- Positions the proximity switch that tells an ROV's injector that its needle guard has been pushed back.
- Datum: the guard's axis and the front face of a round plate, 41 mm across and 10 mm thick.
- The plate has a tapped M3 hole 11.8 mm above the axis, and a notch in its rim: 11.1 mm wide, floor 17 mm above the axis.
- Switch: 8 x 8 x 30 mm, lying along the axis behind the plate, its middle 34 mm behind the front face. It senses downward, 9 mm above the axis and 0.5 mm from a steel tab. Two M3 threads, 5.5 mm deep and 20 mm apart, are in its top.
- The tab is seen for certain up to 1.1 mm.
- In front of the plate, a bush's flange reaches 6.7 mm above the axis.
- The lead may tug with 2 N at the switch's rear end.
- Under water. 50 a year.

The fixing screw is in front of the plate and the switch behind it, so the part is a block with a tongue that reaches back through the notch. Both come from one strip of acetal, 11 mm wide to suit the notch. Only the tongue's underside needs milling, and plastic cannot trip the switch.

The tongue's underside lies 17 mm above the axis. It rests on the notch's floor and on the switch's top, so the sensing gap follows from one milled face. It is 3.5 mm thick: enough for countersunk heads, and M3 x 8 screws then go 4.5 mm into the switch.

The switch stiffens the tongue, and the notch is open at the top, so an outward tug bends the 19 mm between block and switch. 2 N turns it by 2 x 39.5 x 19 / (2800 x 39) = 0.014 rad and lifts the sensing face about 0.3 mm. The gap is then 0.8 mm, still inside the 1.1 mm.

The block is 22 mm long and starts 7 mm above the axis, 0.3 mm clear of the bush's flange.

The part in FreeCAD (millimetres):

```python
"""Switch holder. A block on the sensor plate, whose tongue reaches back through the plate's notch and carries the switch."""

import FreeCAD as App
import Part
from FreeCAD import Vector

TAB_D = 17
SENSOR_PLATE_D, SENSOR_PLATE_AT, SENSOR_PLATE_T = 41, 128, 10
SWITCH, SWITCH_AT, SWITCH_GAP, SWITCH_PITCH = (8, 30), 104, 0.5, 20  # its face, in the middle of its underside, looks at the tab's rim and is sure to see 316 steel at 1.1 mm
HOLDER_W, HOLDER_BLOCK, HOLDER_LOW, HOLDER_SCREW_H = 11, 22, 7, 11.8
SWITCH_FACE = TAB_D / 2 + SWITCH_GAP
SWITCH_TOP = SWITCH_FACE + SWITCH[0]


def countersunk(at, inward):
    """A countersunk screw hole, from its mouth inward."""
    hole = Part.makeCylinder(3.2 / 2, HOLDER_BLOCK, at, inward)
    sink = Part.makeCone(6.7 / 2, 0, 6.7 / 2, at, inward)
    return hole.fuse(sink)


HOLDER_AT = SENSOR_PLATE_AT + SENSOR_PLATE_T
SWITCH_SCREWS = [SWITCH_AT + s * SWITCH_PITCH / 2 for s in (-1, 1)]

top, tip = SENSOR_PLATE_D / 2, SWITCH_AT - SWITCH[1] / 2 - HOLDER_AT
corners = [(HOLDER_LOW, 0), (SWITCH_TOP, 0), (SWITCH_TOP, tip), (top, tip), (top, HOLDER_BLOCK), (HOLDER_LOW, HOLDER_BLOCK)]
profile = Part.makePolygon([Vector(-HOLDER_W / 2, y, z) for y, z in corners + corners[:1]])
holder = Part.Face(profile).extrude(Vector(HOLDER_W, 0, 0))

holder = holder.cut(countersunk(Vector(0, HOLDER_SCREW_H, HOLDER_BLOCK), Vector(0, 0, -1)))
for z in SWITCH_SCREWS:
    holder = holder.cut(countersunk(Vector(0, top, z - HOLDER_AT), Vector(0, -1, 0)))

result = holder.removeSplitter()
Part.show(result)
```
